- Joins a robot arm's shoulder case to its slewing bearing and to the shaft that turns it.
- Datum: turret axis and the bearing's top face, x forward.
- Bearing, sealed: inner ring bore 55 mm, eight M5 screws from below on a 65 circle; the fixed outer ring, 120 across, is level with the inner.
- Shaft flange from below: 52 across, face 8 below the datum, spigot 20 × 3, six M5 screws and two 6 mm dowels evenly spaced on a 41 circle, the dowels at y ±20.5.
- The shoulder case's flat foot lies 7 above the datum, with M4 threads at x 40, −38 and −50, y ±21.
- A fixed guard ring round it has a 141.5 bore. Its top is 2 below the datum, its base 14 below, with a 3.2 drain just above the base.
- Tilting load about 90 N m, turning 79 N m. Rain and mud.
- 40 a year.

Everything here is round about one axis, so the piece is turned from 6061 and the holes are milled afterwards.

A 55 mm hub centres in the bearing and reaches down to the shaft's flange. A land of 74 mm rests on the inner ring. Beyond it the disc is 6 mm thick and clears the fixed outer ring by 1 mm. The M4 screws are countersunk from below, so their heads keep that gap. When the arm tips forward, the four rear ones share about 90 / 0.112 = 800 N.

The rim turns down as a skirt of 140 mm. It overlaps the guard ring by 6 mm with 0.75 mm of gap, a labyrinth that keeps coarse mud off the bearing without rubbing. The gap opens upward, so rain and fine mud still get in: the bearing's own seals must stop them, and the guard ring's drain must be kept clear to let them out.

The flange's threads are blind and leave nearly 3 mm of roof over the drilled holes, so no water follows them. The bearing's eight run through, and thread locker on their screws seals them.

The part in build123d (millimetres):

```python
"""Turntable. z = 0 is its top face, 7 above the bearing's top face."""

import math
from build123d import *

DECK_Z = 165
TURRET_X, TURNTABLE_D, TURNTABLE_Z, TURNTABLE_T = 505, 140, 186, 6
TURNTABLE_H = 15
TURRET_SPIGOT = (20, 3)
TURRET_PCD = 41
FLANGE_PIN_SEAT = 5.98
SLEW, SLEW_PCD, SLEW_SUNK = (55, 120, 15), (65, 105), 1
SHOULDER = (590, 256)
SHOULDER_FEET, FOOT_HALF = (-45, -123, -135), 21
PITCH = {2: 0.4, 2.5: 0.45, 3: 0.5, 4: 0.7, 5: 0.8, 6: 1, 8: 1.25}
CLEAR = {2: 2.4, 2.5: 2.9, 3: 3.4, 4: 4.5, 5: 5.5, 6: 6.6, 8: 9}
CUT = Mode.SUBTRACT
CENTRE = [(0, 0)]


def circle_of(count, pcd, start=0):
    return [polar(pcd / 2, start + 360 * k / count) for k in range(count)]


def polar(r, degrees, about=(0, 0)):
    return about[0] + r * math.cos(math.radians(degrees)), about[1] + r * math.sin(math.radians(degrees))


def turned(*profile):
    """A solid of revolution about z from the corners (diameter, z) of its section."""
    with BuildPart() as solid:
        with BuildSketch(Plane.XZ):
            Polygon(*[(d / 2, z) for d, z in profile], align=None)
        revolve(axis=Axis.Z)
    return solid.part


def bore(points, profile, on=Plane.XY):
    tool = turned((0, profile[0][1]), *profile, (0, profile[-1][1]))
    add([on.location * Pos(*p) * tool for p in points], mode=CUT)


def drill(points, d, z0, z1, on=Plane.XY):
    bore(points, [(d, z0), (d, z1)], on)


def seat(points, d, z0, z1, on=Plane.XY, lead=0.5):
    """A fitting bore with a lead-in at z0."""
    bore(points, [(d + 2 * lead, z0), (d, z0 + math.copysign(lead, z1 - z0)), (d, z1)], on)


def tap(points, m, z0, z1, on=Plane.XY):
    """A blind thread from z0 to z1, drilled two pitches deeper."""
    core = m - PITCH[m]
    bore(points, [(m, z0), (m, z1), (core, z1), (core, z1 + math.copysign(2 * PITCH[m], z1 - z0))], on)


def countersink(points, m, z0, z1, on=Plane.XY):
    """A hole for an ISO 10642 screw whose head lies at z0."""
    head = 2.24 * m
    bore(points, [(head, z0), (CLEAR[m], z0 + math.copysign((head - CLEAR[m]) / 2, z1 - z0)), (CLEAR[m], z1)], on)


def turret_pins():
    return circle_of(2, TURRET_PCD)


def turret_screws():
    return [at for k, at in enumerate(circle_of(8, TURRET_PCD)) if k % 4]


def foot_screws():
    return [(SHOULDER[0] + x - TURRET_X, s * FOOT_HALF) for x in SHOULDER_FEET for s in (-1, 1)]


under, pilot, land = -TURNTABLE_T, -TURNTABLE_H, DECK_Z - SLEW_SUNK + SLEW[2] - TURNTABLE_Z
with BuildPart() as table:
    add(turned((0, pilot), (SLEW[0] - 1, pilot), (SLEW[0], pilot + 0.5), (SLEW[0], land), (74, land), (74, under), (TURNTABLE_D - 8, under),
               (TURNTABLE_D - 8, pilot), (TURNTABLE_D, pilot), (TURNTABLE_D, -1.5), (TURNTABLE_D - 3, 0), (0, 0)))
    seat(CENTRE, TURRET_SPIGOT[0], pilot, pilot + TURRET_SPIGOT[1] + 0.5)  # the turret shaft's flange
    tap([at[::-1] for at in turret_screws()], 5, pilot, pilot + 10.5)
    seat([at[::-1] for at in turret_pins()], FLANGE_PIN_SEAT, pilot, pilot + 10, lead=0.4)
    drill(circle_of(8, SLEW_PCD[0], 22.5), 5, land, 0)
    countersink(foot_screws(), 4, under, 0)

result = table.part
```
